A spraying drone needs a 10 litre liquid tank, 1,000 a year. Datum: the ground under the aircraft's centre, y forward, z up. Legs of 18 mm tube at y = ±60 lean in by 20°, their axes at x = ±171 for z = 190. Four M6 screws on them meet the tank at x = ±151, y = -39 and 81, z = 208, square to the legs. A battery tray's underside is at z = 282.5, to y = 100. The filler neck's 71.7 mm spigot enters from above at y = 166, z = 272; the drain neck's 24.7 mm spigot from below at y = 64, z = 109. A pump plate centred at y = -148, z = 153 faces rearward and 36° down, with four M4 screws at x = ±33, 16 mm down and 23 mm up its slope. Flight reaches 1.7 g; pesticides and sun act on it.

A large hollow body at 1,000 a year suits rotomoulding: the tool is a simple aluminium shell, far cheaper than a blow mould. HDPE resists the chemicals and welds to necks of the same plastic. Plain HDPE turns brittle in the sun and would crack, so the powder must be a UV-stabilised grade. The wall is 3 mm.

The body is faceted, 315 mm wide, about 400 mm long and 166 mm high. Its upper sides lean 20° to lie flat against the leg fixings. It stays below the tray everywhere, and drops to z = 240 in a well under it. I estimate 10.7 litres, to be checked by filling.

The keel falls forward at 5° to the drain. The lowest crease lies some 28 mm further on and about 2.5 mm lower, so a shallow puddle remains.

Screws go into blind metal inserts, and the wall closes behind each as a boss, so none can leak. At 1.7 g about 12 kg loads each M6 with some 50 N. Twelve spare M4 places are moulded in. Sunk panels and grooves stiffen the large faces, and nearly all outside edges are rounded to 6 mm so that powder fills them.

CAD program (build123d, mm):

```python
"""Tank."""

import functools
import math
from build123d import *

def sin(angle):
    return math.sin(math.radians(angle))


def cos(angle):
    return math.cos(math.radians(angle))


def tan(angle):
    return math.tan(math.radians(angle))


DRAFT = 1
TRACK = 468
LEG_Y = 60
SPLAY = 20
FOAM_D = 34
SKID_Z = FOAM_D / 2
TANK_CLAMP_Z = 212
PAD_X = -12
PAD_SCREW_Y = 21


def facet_through(start, end, rise):
    """The facet of that rise which holds the crease from start to end; the tank lies on the crease's left."""
    dx, dy, dz = [b - a for a, b in zip(start, end)]
    return start, math.degrees(math.atan2(dy, dx) - math.acos(-tan(rise) * dz / math.hypot(dx, dy))), rise


BELT_Z, BILGE_Z, HIP_Z, DECK_TOP, WELL_Z, TANK_TOP = 177, 170, 190, 251, 240, 272  # an upright band runs along each side from the bilge to the hip
TANK_REAR, TANK_REAR_X, TANK_HIP, TANK_WALL, TANK_EDGE = -173.5, 95, -111, 3, 6
TANK_SHOULDER, TANK_FRONT, TANK_FRONT_X = 96, 226, 66
INSERT_FLANGE = 0.8
INSERT = {4: (6, 9, 9), 6: (9, 13, 12)}  # blind inserts: body, flange, length
TANK_HALF = TRACK / 2 - (HIP_Z - SKID_Z) * tan(SPLAY) + (PAD_X - INSERT_FLANGE) / cos(SPLAY)
CORNER, HIP, SHOULDER, NOSE = (TANK_REAR_X, TANK_REAR, BELT_Z), (TANK_HALF, TANK_HIP, HIP_Z), (TANK_HALF, TANK_SHOULDER, HIP_Z), (TANK_FRONT_X, TANK_FRONT, HIP_Z)
REAR, CHIN_FACE, BILGE, KEEL = ((0, TANK_REAR, BELT_Z), -90, 11), ((0, TANK_REAR, BELT_Z), -90, -36), ((TANK_HALF, 0, BILGE_Z), 0, -59), ((0, -134, 126), -90, -85)
TANK_FACETS = [(HIP, 0, SPLAY), (HIP, 0, -3), REAR, facet_through(CORNER, HIP, 17), ((0, 0, TANK_TOP), 0, 90), BILGE, CHIN_FACE, facet_through(CORNER, HIP, -35), KEEL,
               facet_through(SHOULDER, NOSE, 10), (NOSE, 90, 5), facet_through(SHOULDER, NOSE, -46), (NOSE, 90, -58)]
TANK_PANEL, PANEL_HALF, NOTCH_HALF, STEP_LEAN, STEP_BEND = 6, 75, 59, 40, 15
TANK_CUTS = [[((0, 0, DECK_TOP), 0, -90), ((113, -122, DECK_TOP), 38, -25), ((0, 0, DECK_TOP), 90, 0)],  # rear deck
             [((0, 0, WELL_Z), 0, -90), ((80, 0, WELL_Z), 0, -22), ((0, 98, WELL_Z), 90, -25), ((0, -110, WELL_Z), -90, -50)],  # well under the tray
             [((0, 0, DECK_TOP - TANK_PANEL), 0, -90), ((NOTCH_HALF, 0, DECK_TOP - TANK_PANEL), 0, -STEP_LEAN), ((0, 0, DECK_TOP), 90, 0)]]  # notch
REAR_FIELD = [(PANEL_HALF, -10), (PANEL_HALF, 33, STEP_BEND), (NOTCH_HALF, 52, STEP_BEND), (NOTCH_HALF, 90)]
CHIN_FIELD = [(38, -76), (PANEL_HALF, -22, STEP_BEND), (PANEL_HALF, 10)]
KEEL_FIELD, KEEL_DEPTH = [(24, -162, 10), (24, -90, 10)], 8
BILGE_FIELDS, BILGE_DEPTH = [[(-76, 15), (-76, -16, 10), (-113, -74, 7), (-88, -74, 7), (-56, -24, 10), (-56, 15)],
                             [(24, 15), (24, -50, 10), (6, -96, 8), (70, -96, 8), (44, -24, 10), (44, 15)]], 5
REAR_INSERTS, BILGE_INSERTS = [(x, up) for x in (-32, 32) for up in (17, 58)], [(-32, -14), (6, -14), (-56, -72), (-18, -72)]
TANK_POCKET, TANK_POCKETS = (24, 48), [((side * 116, -136, 221), -90 + side * 43, 10) for side in (-1, 1)]
FILLER_Y = 166
DRAIN_ALONG = 199
FILLER_NECK = FILLER_D, FILLER_PITCH, FILLER_BORE, FILLER_HOLE, FILLER_L = 80, 3, 66, 72, 19  # M80 x 3
DRAIN_NECK = DRAIN_D, DRAIN_PITCH, DRAIN_BORE, DRAIN_HOLE, DRAIN_L = 36, 2, 20, 25, 22  # M36 x 2
PUMP_DOWN = 34.5
PUMP_INSERTS = [(x, z) for x in (-33, 33) for z in (-16, 23)]
Z = Vector(0, 0, 1)


def outline(points):
    """A face through (x, y) corners; a third number rounds that corner."""
    spots, runs = [Vector(*p[:2]) for p in points], []
    for k, p in enumerate(points):
        here, radius = spots[k], p[2] if len(p) > 2 else 0
        back, on = (spots[k - 1] - here).normalized(), (spots[(k + 1) % len(spots)] - here).normalized()
        half = back.get_angle(on) / 2
        leg = radius / tan(half)
        runs.append((here + back * leg, here + (back + on).normalized() * (radius / sin(half) - radius), here + on * leg) if radius else (here,))
    edges = []
    for run, following in zip(runs, runs[1:] + runs[:1]):
        if len(run) == 3:
            edges.append(Edge.make_three_point_arc(*run))
        if (following[0] - run[-1]).length > 1e-6:
            edges.append(Edge.make_line(run[-1], following[0]))
    face = Face(Wire(edges))
    return face if face.normal_at().Z > 0 else -face


def both_sides(half):
    """The corners of a right half, and their mirror images."""
    return half + [(-x, *rest) for x, *rest in half[::-1]]


def creases(part):
    """The edges at which two faces meet at an angle."""
    normals = {}
    for face in part.faces():
        for edge in face.edges():
            normals.setdefault(edge, []).append(face.normal_at(edge @ 0.5))
    return [edge for edge, sides in normals.items() if sides[0].get_angle(sides[-1]) > 2]


def drafted(face, amount, taper=DRAFT, both=False, mode=Mode.ADD):
    """Extrudes a flat face along its normal, or both ways from it, with walls that lean inward."""
    parting = Plane(face)
    prism = Solid.extrude(face, parting.z_dir * amount)
    half = prism.draft([wall for wall in prism.faces() if abs(wall.normal_at().dot(parting.z_dir)) < 0.5], parting, taper)
    body = half + half.mirror(parting) if both else half
    return body if mode == Mode.PRIVATE else add(body, mode=mode)


def rod(d, start, way, length, mode=Mode.ADD):
    add(Solid.make_cylinder(d / 2, length, Plane(start, z_dir=way)), mode=mode)


def up_leg(z):
    return (z - SKID_Z) / cos(SPLAY)


def facet(point, heading, rise):
    return Plane(point, x_dir=(-sin(heading), cos(heading), 0), z_dir=(cos(heading) * cos(rise), sin(heading) * cos(rise), sin(rise)))


def faceted(facets):
    """What lies behind all these facets and their mirror images."""
    with BuildPart() as body:
        with Locations((0, 0, BELT_Z)):
            Box(900, 900, 600)
        for (x, y, z), heading, rise in facets:
            split(bisect_by=facet((x, y, z), heading, rise), keep=Keep.BOTTOM)
            if x:
                split(bisect_by=facet((-x, y, z), 180 - heading, rise), keep=Keep.BOTTOM)
    return body.part


def sunk(face, corners, depth):
    """What a field of that floor takes out of a facet; its walls lean outward."""
    return drafted(facet(*face).offset(-depth) * outline(corners), 2 * depth, -STEP_LEAN, mode=Mode.PRIVATE)


@functools.cache
def tank_skin(wall=0):
    """The tank as it leaves the mould, still shut; with a wall, the room inside it."""
    grooves = [sunk(BILGE, field, BILGE_DEPTH) for field in BILGE_FIELDS]
    grooves += [groove.mirror(Plane.YZ) for groove in grooves]
    with BuildPart() as pocket:  # in each rear corner; it runs out upward
        with BuildSketch():
            RectangleRounded(*TANK_POCKET, 6)
        extrude(amount=10, taper=-50)
        fillet(pocket.edges().group_by(Axis.Z)[0], TANK_EDGE)
        if wall:
            offset(amount=wall)
    with BuildPart() as skin:
        add(faceted(TANK_FACETS))
        for cut in TANK_CUTS:
            add(faceted(cut), mode=Mode.SUBTRACT)
        for face, field, depth in ((REAR, REAR_FIELD, TANK_PANEL), (CHIN_FACE, CHIN_FIELD, TANK_PANEL), (KEEL, KEEL_FIELD, KEEL_DEPTH)):
            add(sunk(face, both_sides(field), depth), mode=Mode.SUBTRACT)
        add(grooves, mode=Mode.SUBTRACT)
        fillet(creases(skin.part), TANK_EDGE)
        if wall:
            offset(amount=-wall)
        with Locations(*[facet(*floor) for floor in TANK_POCKETS]):
            add(pocket.part, mode=Mode.SUBTRACT)
    return skin.part


CHIN = facet(*CHIN_FACE).location * Pos(0, -PUMP_DOWN, -TANK_PANEL) * Rot(-90, 0, 0)
LEGS = [Rot(0, 0, side) * Pos(TRACK / 2, y, SKID_Z) * Rot(0, -SPLAY, 0) for side in (0, 180) for y in (-LEG_Y, LEG_Y)]
TANK_CLAMPS = [leg * Pos(0, 0, up_leg(TANK_CLAMP_Z)) * Rot(180 * (k // 2), 0, 0) for k, leg in enumerate(LEGS)]  # all pads point forward, round the load's middle
FILLER_SEAT, DRAIN_SEAT = Pos(0, FILLER_Y, TANK_TOP), facet(*KEEL).location * Pos(0, -DRAIN_ALONG, 0)
TANK_SEATS = [clamp * Pos(PAD_X - INSERT_FLANGE, PAD_SCREW_Y, 0) * Rot(0, 90, 0) for clamp in TANK_CLAMPS]
PUMP_SEATS = [CHIN * Pos(x, 0, z) * Rot(90, 0, 0) for x, z in PUMP_INSERTS]
SPARE_SEATS = [*[facet(*REAR).location * Pos(x, up, -TANK_PANEL) for x, up in REAR_INSERTS],
               *[Rot(0, 0, 90 - side * 90) * facet(*BILGE).location * Pos(side * y, up, 0) for side in (-1, 1) for y, up in BILGE_INSERTS]]


def insert_seats():
    """Each insert's seat, with its body's diameter and length."""
    return [(seat, *INSERT[size][::2]) for seats, size in ((TANK_SEATS, 6), (PUMP_SEATS + SPARE_SEATS, 4)) for seat in seats]


def tank_room():
    """The inside; the wall closes behind each insert as a boss"""
    bosses = []
    for seat, d, length in insert_seats():
        with BuildPart() as boss:
            rod(d + 2 * TANK_WALL, (0, 0, 0), -Z, length + TANK_WALL)
            fillet(boss.edges().sort_by(Axis.Z)[0], TANK_WALL)
        bosses.append(seat * boss.part)
    with BuildPart() as room:
        add(tank_skin(TANK_WALL))
        add(bosses, mode=Mode.SUBTRACT)
    return room.part


openings = [*insert_seats(), (FILLER_SEAT, FILLER_HOLE, TANK_WALL + 2), (DRAIN_SEAT, DRAIN_HOLE, TANK_WALL + 2)]
with BuildPart() as tank:
    add(tank_skin())
    add(tank_room(), mode=Mode.SUBTRACT)
    add([seat * Solid.make_cylinder(d / 2, depth + 1, Plane((0, 0, 1), z_dir=-Z)) for seat, d, depth in openings], mode=Mode.SUBTRACT)

result = tank.part
```
